A floating bumper goes round the front of our robot. This piece closes its lower edge from below, keeps it from lifting off, and centres it.

Datum is the robot's centre, bearings from the front toward its left, heights from the bumper's lower edge. The bumper's wall is at radius 172.5 to 175, with screw bosses at radius 170.3, bearings -39, 26, 62 and 85. The chassis plate lies 0.3 to 2.8 mm up; at rest its edge is at radius 168.4 in front. Round each boss it is notched 13.2 mm wide, in to radius 164 to 165. At x 154, y -38 it has a V-shaped window, apex forward, for a 3.6 mm round. A like window at x -154 takes the peg of another piece, which closes the bumper's right flank. The bottom cover's rim is at radius 162.1, with a gap 6 degrees wide at each of the two windows, open down to -2.8 mm.

The bumper moves 4 mm back, or 2.5 back and 2.5 aside. Keep between bearings -42 and 89. Someone may lift the robot by it: 35 N. 200,000 a year.

To hold the bumper down, the piece must reach under the chassis plate, yet clear the cover's rim when pushed back. A band from radius 166.6 to 174.5 does both: it overlaps the plate by about 1.8 mm in front at rest, except at the notches round the bosses, and stays 0.5 mm off the rim after 4 mm of travel.

I mould it in ABS, 2.5 mm thick, with a flat parting and 2 degrees of draft on its visible edges. Four 2.6 mm holes take screws from below. If the robot hangs by the bumper near two of them, the plate presses on the strip with 17.5 N at each. It can do so at the inner edge, 7.9 mm from the outer edge on which the strip tips, while the screw is only 4.2 mm from there: each screw is pulled with up to 17.5 x 7.9 / 4.2 = 33 N. A 2.2 mm screw, 7 mm deep in ABS, holds several times that.

For centring, a tongue 6.8 mm wide reaches inward through the gap in the rim, 0.3 mm above its sill. It carries a 3.6 mm peg that fills the height of the plate, with a tapered tip of 0.8 mm to find the window. The bumper's spring pushes this peg and the one on the right flank each into its V's apex, and so brings the bumper back to the middle.

The model, in build123d:

```python
"""Bumper strip. Heights count from the floor: the bumper's lower edge is at 26.7. Front is -y, the robot's left is +x."""

from math import acos, atan2, cos, degrees, hypot, radians, sin
from build123d import *

def toward(centre, radius, angle):
    return centre[0] + radius * cos(radians(angle)), centre[1] + radius * sin(radians(angle))


def on_rim(radius, bearing):
    """Bearings count from the front toward the robot's left."""
    return toward((0, 0), radius, bearing - 90)


def bearing(at):
    return degrees(atan2(at[0], -at[1]))


def both(*points):
    return [(side * x, y) for x, y in points for side in (1, -1)]


O = (0, 0)
SHELL = 2.5
DRAFT = 1.0
LOW_DRAFT = 0.6
SMALL_CLEAR = 2.6
FLOOR_Z = 27
FLOOR_TOP = FLOOR_Z + SHELL
BUMPER_Z = FLOOR_Z - 0.3
BUMP_PEGS, BUMP_PEG_D = both((154, -38)), 3.6  # the spring centres them in V-shaped windows of the chassis
RIM_SCREW_R, STRIP_IN, STRIP_OUT = 170.3, 166.6, 174.5
STRIP_SCREWS, RIM_PIECE_SCREWS = (-39, 26, 62, 85), (-64, -72, -81)
STRIP_SPAN = (-41, 88)


def discs(d, *centres):
    return Sketch() + [Face(Wire.make_circle(d / 2)).moved(Location(c)) for c in centres or [O]]


def link(p, r, q, s):
    """Two circles and the tangents between them."""
    way, open_by = degrees(atan2(q[1] - p[1], q[0] - p[0])), degrees(acos((r - s) / hypot(q[0] - p[0], q[1] - p[1])))
    a, b, c, d = toward(p, r, way + open_by), toward(p, r, way - open_by), toward(q, s, way - open_by), toward(q, s, way + open_by)
    edges = [Edge.make_three_point_arc(a, toward(p, r, way + 180), b), Edge.make_line(b, c), Edge.make_three_point_arc(c, toward(q, s, way), d), Edge.make_line(d, a)]
    return Sketch() + Face(Wire(edges))


def sector(centre, r0, r1, a0, a1):
    arc = lambda r, p, q: Edge.make_three_point_arc(*(toward(centre, r, a) for a in (p, (p + q) / 2, q)))
    side = lambda a, p, q: Edge.make_line(toward(centre, p, a), toward(centre, q, a))
    return Sketch() + Face(Wire([arc(r1, a0, a1), side(a1, r1, r0), arc(r0, a1, a0), side(a0, r0, r1)]))


def rim_band(r0, r1, span):
    return sector(O, r0, r1, span[0] - 90, span[1] - 90)


def rounded(sketch, r):
    face = sketch.face()
    return Sketch() + face.fillet_2d(r, face.vertices())


def prism(sketch, z0, z1, draft=DRAFT, on=Plane.XY):
    """The sketch at height z0, drawn to z1; it narrows on the way by the draft."""
    way, solids = Vector(0, 0, 1 if z1 > z0 else -1), []
    for face in sketch.faces():
        solid = Solid.extrude(face.moved(Location((0, 0, z0))), (0, 0, z1 - z0))
        if draft:
            solid = solid.draft([f for f in solid.faces() if abs(f.normal_at().Z) < 0.5], Plane((0, 0, z0), z_dir=way), draft)
        solids.append(solid.moved(on.location))
    return solids[0] if len(solids) == 1 else Compound(solids)


def pad(sketch, z0, z1, draft=DRAFT, on=Plane.XY):
    add(prism(sketch, z0, z1, draft, on))


def pocket(sketch, z0, z1, draft=DRAFT, on=Plane.XY):
    add(prism(sketch, z0, z1, draft, on), mode=Mode.SUBTRACT)


def holes(d, centres, z0, z1, on=Plane.XY):
    pocket(discs(d, *centres), z0, z1, 0, on)


BUMPER_SCREWS = [on_rim(RIM_SCREW_R, a) for a in STRIP_SCREWS + RIM_PIECE_SCREWS]
span = STRIP_SPAN
screws = BUMPER_SCREWS[: len(STRIP_SCREWS)]
top = BUMPER_Z
peg = BUMP_PEGS[0]

plan = rounded(rim_band(STRIP_IN, STRIP_OUT, span), 1.5)
with BuildPart() as strip:
    pad(plan + link(peg, 3.4, on_rim(RIM_SCREW_R, bearing(peg)), 3.4) if peg else plan, top, top - SHELL, 2)
    if peg:  # on a tongue that reaches in under the chassis
        pad(discs(BUMP_PEG_D, peg), top, FLOOR_TOP, LOW_DRAFT)
        pad(discs(BUMP_PEG_D - 0.06, peg), FLOOR_TOP, FLOOR_TOP + 0.8, 35)
    holes(SMALL_CLEAR, screws, top - SHELL, top)

result = strip.part
```
